- Outer half of a toy robot's right shin. It holds the gearbox and half of the knee.
- Datum: the seam with the inner half. Places are (y, z): y backward from the leg's middle, z above the floor. Depths run outward from the seam.
- Seam line, front and back y: −25.4 and 24.6 at z 40; −19.3 and 20.8 at z 50; −17.3 and 15.5 at z 74.
- Gearbox ears, from depth 0 to 6, with a 4.6 hole at (−16.4, 41) and a slot, 5.4 long and 4.6 high, at (16.4, 41).
- Tapping screws, 2.2 × 8, come from the inner half there and at (−9.4, 67.4).
- Knee: a 3 mm steel pin at (−4, 75) ends at depth 8.5. The thigh's tongue reaches depth 6. The thigh swings ±15°; its underside is at z 81.2, back to y 11.
- A link turns on a 3 mm pin at (10, 72), which ends at depth 6.4 and must not turn. The link's face is 2 inside the seam.
- The foot, up to z 35, reaches depth 26.
- 50 N may press down through the knee.
- 100,000 a year.

This half is built first and everything else is laid into it, so it carries the posts. It is moulded in ABS with 1.2 mm walls.

Two 4.4 posts pass through the gearbox's ears and locate it. Shoulders 5.6 across at depth 6 back the ears, so the same screws clamp gearbox and shin. The upper post stands 0.8 past the seam and lines up the halves.

The knee pin sits in a 6 mm boss that ends 0.15 short of the thigh's tongue. Half of 50 N on 3 × 2.05 mm, without the chamfer, is 4 MPa. The link's pin is pressed into a 2.96 hole over its last 3 mm. A boss reaches 1.8 past the seam, to 0.2 from the link.

The top edge falls from z 80.3 to 75.6 toward the back, because the thigh's rear corner comes down to about 77. Below, the skirt passes outside the foot with more than 1 mm to spare. Raised bands, studs and knee disc are for looks; the bands are cored behind.

The part in build123d (millimetres):

```python
"""Right shin outer.

Drawn in the brief's datum: u is its y, backward; v its z, above the floor; w the depth outward from the seam.
The last step mirrors it, so in the finished solid x runs forward (x = -y).
"""

import math
from bisect import bisect
from functools import cache
from itertools import accumulate
from build123d import *

FOOT_X, SHIN_X, THIGH_X = 35, 32, 31  # middle of a foot; seams of shin and thigh
KNEE_Z = 75
HIP_Z = 101
HIP_Y, LINK_BACK, LINK_DOWN = -4, 14, 3  # hip and knee lie ahead of the leg's middle, the parallel link's pins behind and below them
WALL = 1.2
GROOVE_DEEP = 0.25
GROOVE_WIDE = 0.7
DRAFT, RIB_DRAFT, SEAM_DRAFT = 1.2, 0.6, 2
PLAY, SLIP, FINE = 0.3, 0.2, 0.1  # on the diameter: moulded running in moulded; spigots; steel in the legs' greased pivots
LEAD = 0.4  # lead-in chamfers
LAND = 3
TOP = 40  # above every shell
PILOT_D, PILOT_DEEP, CLEAR_D = 1.75, 8.5, 2.5
POST_D, WELL_D, BOSS_D = 4.4, 4.8, 7.4
SPIGOT, SEAT = 0.8, 2.6  # a post enters the boss opposite by SPIGOT; the head bears SEAT from the seam
PIN_D = 3
PIN_GRIP = 0.04
S = "smooth"  # marks a point of an outline that a curve runs through; the others are corners
HIP, KNEE = (HIP_Y, HIP_Z), (HIP_Y, KNEE_Z)
UPPER_PIN, LOWER_PIN = ((u + LINK_BACK, v - LINK_DOWN) for u, v in (HIP, KNEE))
TONGUE_DEEP = 7
LINK_X = 26.6
LINK_T = 3.4
SHIN = ((8, -29, 30, (28.3, 21.6), (2.6, 3)), (20, -28.5, 29.3, (28.2, 21.3), (2.6, 3)), (32, -26.5, 27.3, (27.4, 20.7), (2.4, 2.9)), (40, -23.8, 24.6, (25.4, 20.2), (2.3, 2.8)),
        (50, -19.3, 20.8, (20.6, 19.3), (2.3, 2.7)), (60, -16.4, 17.5, (15.3, 17.5), (2.5, 2.7)), (68, -15.2, 15.8, (11, 14.3), (2.9, 2.9)), (74, -15, 15.5, (10.2, 13.3), (3, 3)), (85, -15, 15.3, (10, 13), (3, 3)))
SKIRT = ((-33, 37.5), (-24.5, 34.4), (-20.5, 29, S), (-14.5, 19, S), (-9, 12), (8, 12), (15, 19, S), (21, 28, S), (25, 32), (34, 34))
SHIN_TOP = ((34, 75.6), (15, 75.6), (1, 80.3), (-5.5, 80.5), (-13, 78.3), (-15.4, 81.3), (-33, 81.3))
SKIRT_BAND = ((-33, 43), (-23, 41), (-17, 32, S), (-9.5, 22), (8.5, 22), (17, 31, S), (23, 38), (34, 40), (34, 5), (-33, 5))
SHIN_LINE = ((-22, 58), (-13, 48.5, S), (0, 42, S), (12, 45.5, S), (24, 52))
ANKLE_PLATE = ((-7.5, 14), (-9, 31), (-5.5, 37.5), (5.5, 37.5), (9, 31), (6.5, 14))
SHIN_STUDS = ((63.5, 4.6), (55.5, 5.4), (47, 6.2))
KNEE_DISC_D, KNEE_DISC_W = 11, (11.2, 17.2)
KNEE_GUARD = ((57, -17.6, 3.5), (64, -17.2, 9), (78, -17.4, 7.6), (83, -17.9, 6.8))  # v, front, half width
KNEE_GEM = ((53, -20.6, 2.2), (55, -20.6, 3.9), (62, -20, 4.4), (68, -18.9, 2.3))
SHIN_PLATE = ((32, -28.4, 9.8), (45, -23.6, 8.4), (46.4, -22.4, 7.4))
GUARD_INSIDE, PLATE_INSIDE = ((65, -15.6, 7.1), (79.6, -15.9, 5.7)), ((30, -27.4, 8.3), (44.6, -22.1, 6.8))
GEM_INSIDE = ((55, -19.2, 2.3), (62, -18.6, 2.9), (66, -17.8, 1.8))
SHIN_SCREWS = ((-16.4, 41), (16.4, 41))
SHIN_TOP_SCREW = (-9.4, 67.4)
KNEE_PIN_X, LINK_PIN_X = (20.5, 40.5), (22.4, 38.4)  # the pins' ends


def sideways(rows, side=0):
    """Rungs from rows (v, u0, u1, (depth of each half), (fullness of each half))."""
    return tuple((u0, v, u1, v, depth[side], full[side]) for v, u0, u1, depth, full in rows)


def even(rungs, count):
    """Rungs at even steps, on curves that pass through the given ones and never overshoot them."""
    steps = [math.dist(a[:5], b[:5]) for a, b in zip(rungs, rungs[1:])]
    rates = [[(q - p) / h for p, q in zip(a, b)] for a, b, h in zip(rungs, rungs[1:], steps)]
    slopes = [rates[0], *([2 * p * q / (p + q) if p * q > 0 else 0 for p, q in zip(a, b)] for a, b in zip(rates, rates[1:])), rates[-1]]
    marks, out = [0, *accumulate(steps)], []
    for i in range(count):
        s = i * marks[-1] / (count - 1)
        k = min(bisect(marks, s), len(steps)) - 1
        t, h = (s - marks[k]) / steps[k], steps[k]
        out.append([(1 + 2 * t) * (1 - t) ** 2 * a + t * (1 - t) ** 2 * h * p + t * t * (3 - 2 * t) * b + t * t * (t - 1) * h * q
                    for a, b, p, q in zip(rungs[k], rungs[k + 1], slopes[k], slopes[k + 1])])
    return out


def arch(rung, slope, count=16):
    """Even points on the arch over a rung, and its two end directions. Its sides lean in by slope."""
    u0, v0, u1, v1, high, full = rung
    half = math.hypot(u1 - u0, v1 - v0) / 2
    lean = min(slope * high, 0.5 * half)
    turns = [k * math.pi / 200 for k in range(201)]
    rise = [math.sin(t) ** (2 / full) if 0 < k < 200 else 0 for k, t in enumerate(turns)]
    fine = [(-(half - lean * r) * math.copysign(abs(math.cos(t)) ** (2 / full), math.cos(t)), high * r) for t, r in zip(turns, rise)]
    run = [0, *accumulate(map(math.dist, fine, fine[1:]))]
    middle, along, points = Vector(u0 + u1, v0 + v1) / 2, Vector(u1 - u0, v1 - v0).normalized(), []
    for k in range(count + 1):
        i = min(bisect(run, s := run[-1] * k / count), 200) - 1
        a, w = (p + (q - p) * (s - run[i]) / (run[i + 1] - run[i]) for p, q in zip(fine[i], fine[i + 1]))
        points.append(middle + along * a + Vector(0, 0, w))
    tilt = max(lean / high, 0.8 * (points[1] - points[0]).dot(along) / points[1].Z * (full < 1.9))
    return points, [Vector(along.X * tilt, along.Y * tilt, way).normalized() for way in (1, -1)]


@cache
def hump(rungs, grow=0.0, count=22):
    """A smooth solid on the parting plane, lofted through arches over rungs (u0, v0, u1, v1, height, fullness).
    Fullness 2 is an ellipse, 1.5 pointed, 4 nearly square. grow moves its surface outward."""
    rungs = even(rungs, count)
    near = [(max(i - 1, 0), min(i + 1, count - 1)) for i in range(count)]
    arches = []
    for rung, (i, k) in zip(rungs, near):
        along = Vector(rung[2] - rung[0], rung[3] - rung[1]).normalized()
        rims = [Vector(rungs[k][e] - rungs[i][e], rungs[k][e + 1] - rungs[i][e + 1]).normalized() for e in (0, 2)]
        arches.append(arch(rung, math.tan(math.radians(SEAM_DRAFT)) / max(min(abs(along.cross(r).Z) for r in rims), 0.25)))
    edges, last = [], len(arches[0][0]) - 1
    for n, ((points, ways), (i, k)) in enumerate(zip(arches, near)):
        rounds = [ways[0], *(b - a for a, b in zip(points, points[2:])), ways[1]]
        normals = [r.cross(b - a).normalized() for r, a, b in zip(rounds, arches[i][0], arches[k][0])]
        moved = [p + d * math.copysign(1, normals[last // 2].Z) * grow for p, d in zip(points, normals)]
        moved[0], moved[-1] = (Vector(p.X, p.Y) for p in (moved[0], moved[-1]))
        if n in (0, count - 1):  # the two ends stay flat
            square = (points[-1] - points[0]).cross(Vector(0, 0, 1)).normalized()
            level = sum(p.dot(square) for p in moved) / len(moved)
            moved = [p + square * (level - p.dot(square)) for p in moved]
        ends = ways[0] * (moved[1] - moved[0]).length, ways[1] * (moved[-1] - moved[-2]).length
        edges.append(Edge.make_spline(moved, ends, parameters=list(range(last + 1)), scale=False))
    top = Shell.make_loft([Wire([e]) for e in edges]).faces()[0]
    borders = top.edges().sort_by(lambda e: (e @ 0.5).Z)
    chords = [Edge.make_line(e @ 0, e @ 1) for e in borders[2:]]
    caps = [Face(Wire([e, chord])) for e, chord in zip(borders[2:], chords)]
    return Solid(Shell([top, *caps, Face(Wire([*borders[:2], *chords]))])).fix()


def loop(outline, w, grow=0.0):
    """The closed wire of an outline at height w, moved outward by grow."""
    flat = [Vector(p[0], p[1], w) for p in outline]
    turn = math.copysign(1, sum(a.cross(b).Z for a, b in zip(flat, flat[1:] + flat[:1])))
    out = [(b - a).normalized().cross(Vector(0, 0, turn)) for a, b in zip(flat, flat[1:] + flat[:1])]
    points = [p + (out[k - 1] + out[k]) * (grow / (1 + out[k - 1].dot(out[k]))) for k, p in enumerate(flat)]
    corners, edges = [k for k, p in enumerate(outline) if len(p) == 2], []
    for a, b in zip(corners, corners[1:] + [corners[0] + len(flat)]):
        run = [k % len(flat) for k in range(a, b + 1)]
        marks = [0, *accumulate((flat[j] - flat[i]).length for i, j in zip(run, run[1:]))]
        edges.append(Edge.make_spline([points[k] for k in run], parameters=marks) if b - a > 1 else Edge.make_line(points[run[0]], points[run[1]]))
    return Wire(edges)


def prism(outline, w0=-1.0, w1=TOP, draft=DRAFT, grow=0.0, true=None):
    """An outline drawn out from w0 to w1. It narrows upward by draft, and has its true size at true, or else at w0, but never below the seam."""
    slope, true = math.tan(math.radians(draft)), max(w0, 0) if true is None else true
    return Solid.make_loft([loop(outline, w, grow - slope * (w - true)) for w in (w0, w1)], ruled=True)


def cone(at, d, w0, w1=TOP, draft=RIB_DRAFT):
    """A round boss or hole, d across at w0, that widens upward by draft."""
    base, top = Plane.XY.offset(w0).shift_origin((*at, w0)), d / 2 + (w1 - w0) * math.tan(math.radians(draft))
    return Solid.make_cone(d / 2, top, w1 - w0, base) if draft else Solid.make_cylinder(d / 2, w1 - w0, base)


def bore(at, d, mouth, floor, tight=False):
    """A blind hole that narrows toward its floor. It is d across at its mouth, or at its floor if tight."""
    deep = abs(floor - mouth)
    taper = deep * math.tan(math.radians(RIB_DRAFT))
    wide = d / 2 + (taper if tight else 0)
    return Solid.make_cone(wide, wide - taper, deep, Plane((*at, mouth), x_dir=(1, 0, 0), z_dir=(0, 0, floor - mouth)))


def lead_in(at, d, mouth, way, size=LEAD):
    """The chamfer at the mouth of a hole that runs from there along way * w."""
    return Solid.make_cone(d / 2 + size, d / 2 - 0.1, size + 0.1, Plane((*at, mouth), x_dir=(1, 0, 0), z_dir=(0, 0, way)))


def bearing(at, d, w0, w1, land=LAND, lead=LEAD):
    """A hole that is parallel for a land from w0, and opens from there to its chamfered mouth at w1."""
    way, rest = math.copysign(1, w1 - w0), abs(w1 - w0) - land
    wide = d + 2 * max(rest, 0) * math.tan(math.radians(RIB_DRAFT))
    opening = [bore(at, d, w1, w0 + way * land, tight=True)] if rest > 0 else []
    return cone(at, d, *sorted((w0, w0 + way * land)), 0), *opening, lead_in(at, wide, w1, -way, lead)


def facets(sections):
    """A faceted solid through sections (v, ((u, w), ...)); its two ends lean in."""
    leans = [way * math.tan(math.radians(DRAFT)) for way in (1, *[0] * (len(sections) - 2), -1)]
    return Solid.make_loft([Wire.make_polygon([(u, v + lean * w, w) for u, w in points]) for (v, points), lean in zip(sections, leans)], ruled=True)


def panel(rungs, outline, high):
    """A raised panel on a hump."""
    return hump(rungs, high) & prism(outline)


def groove(rungs, line, lies=0.0, count=22):
    """What a panel line takes out of a hump, or out of a panel that stands on it by lies."""
    flat = [Vector(*p[:2]) for p in line]
    side = [(flat[min(k + 1, len(flat) - 1)] - flat[max(k - 1, 0)]).normalized().cross(Vector(0, 0, GROOVE_WIDE / 2)) for k in range(len(flat))]
    banks = [[((p + s * way).X, (p + s * way).Y, *given[2:]) for p, s, given in zip(flat, side, line)] for way in (1, -1)]
    return prism((*banks[0], *banks[1][::-1]), draft=-RIB_DRAFT, true=10) - hump(rungs, lies - GROOVE_DEEP, count)


def join(*solids):
    add(list(solids), clean=False)


def cut(*solids):
    add(list(solids), clean=False, mode=Mode.SUBTRACT)


def keep(solid):
    add(solid, clean=False, mode=Mode.INTERSECT)


def screw_wells(places, seat=SEAT, draft=0.0):
    """In the skin of the half that the screws enter: wells for their heads, and clearance holes."""
    cut(*(cone(at, WELL_D, seat) for at in places))
    cut(*(cone(at, CLEAR_D, -1, seat + 1, draft) for at in places))


def screw_bosses(places, socket=SPIGOT):
    """In that half's room: bosses round the wells, with sockets for the posts."""
    cut(*(cone(at, BOSS_D, -1) - cone(at, POST_D + SLIP, -2, socket, 0) if socket else cone(at, BOSS_D, -1) for at in places))


def screw_spigots(places):
    """In the skin of the half that the screws bite in: the posts' tips, which locate the halves."""
    join(*(cone(at, POST_D, -SPIGOT, 0, 0) for at in places))


def screw_posts(places, tip=-SPIGOT, deep=PILOT_DEEP):
    """In a room: posts with pilot holes."""
    cut(*(cone(at, POST_D, tip if tip > 0 else 0) for at in places))
    join(*(bore(at, PILOT_D, tip - 0.5, tip + deep) for at in places))


OUTER, INNER = 0, 1


def prow(rows, bevel, back):
    """A faceted plate on the shin's front seam, from rows (v, front, half width)."""
    return facets([(v, ((front, 0), (front + bevel, half), (front + back, half + 0.3), (front + back + 0.4, 0))) for v, front, half in rows])


@cache
def shin_skin(side):
    rungs, middle, disc = sideways(SHIN, side), (0, KNEE_Z), KNEE_DISC_W[side]
    with BuildPart() as skin:
        join(hump(rungs) - groove(rungs, SHIN_LINE))
        join(panel(rungs, SKIRT_BAND, 0.6))
        join(panel(rungs, ANKLE_PLATE, 1.3) - (prism(ANKLE_PLATE, draft=-DRAFT, grow=-2.6) - hump(rungs, 0.9)))
        if side == OUTER:
            join(*(hump(rungs, 0.7) & cone((0, v), d + 0.8, -1, draft=-DRAFT) for v, d in SHIN_STUDS))
        join(cone(middle, KNEE_DISC_D - 0.2, 5, disc, -3))
        cut(cone(middle, 7.6, disc - 0.5, disc + 1, 0) - cone(middle, 5, 0, draft=0), cone(middle, 2.4, disc - 0.5, disc + 1, 0))
        join(prow(KNEE_GUARD, 1.6, 8))
        join(prow(KNEE_GEM, 1, 4.5), prow(SHIN_PLATE, 1.7, 6))
        keep(prism((*SKIRT, *SHIN_TOP)))
        if side == OUTER:
            screw_spigots([SHIN_TOP_SCREW])
            join(cone(LOWER_PIN, POST_D + 1.1, LINK_X + LINK_T + 0.2 - SHIN_X, 0, DRAFT))
        else:
            screw_wells([*SHIN_SCREWS, SHIN_TOP_SCREW], draft=DRAFT)
    return skin.part


@cache
def shin_room(side):
    way = 1 if side == OUTER else -1
    with BuildPart() as room:
        join(hump(sideways(SHIN, side), -WALL))
        join(hump(sideways(SHIN, side), 0.6 - WALL) & prism(SKIRT_BAND, grow=-WALL - 0.5))
        join(hump(sideways(SHIN, side), 0.9 - WALL) & prism(ANKLE_PLATE, grow=-WALL - 0.8))
        join(prow(GUARD_INSIDE, 1.3, 6), prow(PLATE_INSIDE, 1.4, 6))
        join(prow(GEM_INSIDE, 0.6, 5))
        cheek = way * (THIGH_X - SHIN_X) + TONGUE_DEEP + PLAY / 2
        eye = LINK_X + LINK_T + 0.2 - SHIN_X if side == OUTER else SHIN_X - LINK_X + 0.2
        snug, grip = PIN_D + FINE / 2, PIN_D - PIN_GRIP  # the halves trap both pins; the link's is pressed to the floor of the outer hole
        cut(cone(KNEE, POST_D + 1.6, cheek), cone(LOWER_PIN, POST_D + 1.2, max(eye, 0), draft=DRAFT))
        for at, ends, mouth, hole in ((KNEE, KNEE_PIN_X, cheek, snug), (LOWER_PIN, LINK_PIN_X, eye, (grip, snug)[side])):
            join(*bearing(at, hole, way * (ends[1 - side] - SHIN_X) + (0, 0.2)[side], mouth, lead=0.3))
        if side == INNER:
            join(cone((0.6, KNEE_Z), KNEE_DISC_D - 2 * WALL - 1.6, 0, KNEE_DISC_W[INNER] - 0.5 - WALL, -DRAFT) - cone(KNEE, POST_D + 1.6, -1))  # cores the knee's disc
        if side == OUTER:
            screw_posts([SHIN_TOP_SCREW], deep=7.4)
            cut(*(cone(at, POST_D + 1.2, 2 * (FOOT_X - SHIN_X)) for at in SHIN_SCREWS))
            screw_posts(SHIN_SCREWS, 0, 17)
        else:
            screw_bosses([SHIN_TOP_SCREW])
            screw_bosses(SHIN_SCREWS, 0)
    return room.part


skin = shin_skin(OUTER)
room = shin_room(OUTER)
mirrored = True

with BuildPart() as shell:
    join(skin)
    cut(room)
    if mirrored:
        mirror(about=Plane.YZ, mode=Mode.REPLACE)

result = shell.part
```
